- Spacer that carries one drive module of a robotic hand on its floor plate. Ten a year, for a dry laboratory.
- Datum: the plate's top face, on the module's axis.
- Plate: 6 mm thick, with a 17.02 mm locating hole on the axis and M3 threads at (±10, ±13).
- Module: its underside must sit 7.5 mm above the plate. Four M3 screws come down through it into those threads. Two 3 mm dowels stand 4 mm out of it at (0, ±14.5) and set its direction.
- Two push rods move up and down inside a 13.3 mm circle on the axis.
- A gear turns nearby; keep within a 46 mm circle.
- The rods lift the module with up to 570 N, which acts 5.8 mm off the axis toward +x.

Everything here is about one axis, so it is a turned ring. A spigot, 17 mm across and 3 mm deep, centres it in the plate, and the body above is 7.5 mm high to set the module's level. The bore is 14 mm, which clears the rods.

The outside follows from the screws. They stand at a radius of 16.4 mm, and a 3.4 mm hole reaches out to 18.1, so a 38 mm ring leaves a rim of 0.9 mm. The lift of 570 N goes through the screws. It acts 5.8 mm off the axis, so the two screws on that side take 225 N each and the other two 60 N each, and the ring itself is only clamped.

I turn it from 6061 from both ends, then drill and ream the six holes in a jig. The dowel holes have 0.03 mm of room, so the module drops on by hand.

Dowels that stand 4 mm out set the module's direction on the ring, but not the ring's on the plate: its screw holes have 0.2 mm of room all round, which would let ring and module sit up to 0.7° askew. So one dowel goes on into the plate, and the ring's dowel holes run right through to let it pass. I ask the plate's designer for a 3.03 mm hole at (0, 14.5), and the module's designer for a dowel 16 mm long there. It stands 12 mm out, and reaches through the ring and 4.5 mm into the plate.

The model, in build123d:

```python
"""Fixed stub. Its z points up, and the plate's top face lies at z = 35."""

from build123d import *

LEAD = 0.3  # lead-in chamfer of the spigot
RUN = 0.03
CLEARANCE = {2: 2.2, 2.5: 2.7, 3: 3.4, 4: 4.5, 6: 6.6}
PALM_HEIGHT = 29
DOWEL_D = 3
PLATE = 6
FLOOR_TOP = PALM_HEIGHT + PLATE
NECK_D = 17
NECK_BORE = 14
FOOT_Z = 42.5
FOOT_SCREWS = [(x, y) for x in (-10, 10) for y in (-13, 13)]
FOOT_DOWELS = [(0, -14.5), (0, 14.5)]
STUB_D, STUB_PILOT = 38, 3
DOWN = (Align.CENTER, Align.CENTER, Align.MAX)
CUT = Mode.SUBTRACT


def on_top(points, z):
    return Locations([Pos(x, y, z) for x, y in points])


def hole(d, depth, lead=0.0):
    Cylinder(d / 2, depth, align=DOWN, mode=CUT)
    if lead:
        Cone(d / 2, d / 2 + lead, lead, align=DOWN, mode=CUT)


def half_section(*points):
    """Outline (radius, z) of a turned piece."""
    with BuildSketch(Plane.XZ) as sketch:
        Polygon(*points, align=None)
    return sketch.sketch


bore, pilot, bottom = NECK_BORE / 2, NECK_D / 2, FLOOR_TOP - STUB_PILOT
with BuildPart() as stub:
    revolve(half_section((bore, bottom), (pilot - LEAD, bottom), (pilot, bottom + LEAD), (pilot, FLOOR_TOP), (STUB_D / 2, FLOOR_TOP), (STUB_D / 2, FOOT_Z), (bore, FOOT_Z)), Axis.Z)
    with on_top(FOOT_SCREWS, FOOT_Z):
        hole(CLEARANCE[3], FOOT_Z - FLOOR_TOP)
    with on_top(FOOT_DOWELS, FOOT_Z):  # right through: the dowel at +y reaches into the plate
        hole(DOWEL_D + RUN, FOOT_Z - FLOOR_TOP)

result = stub.part
```
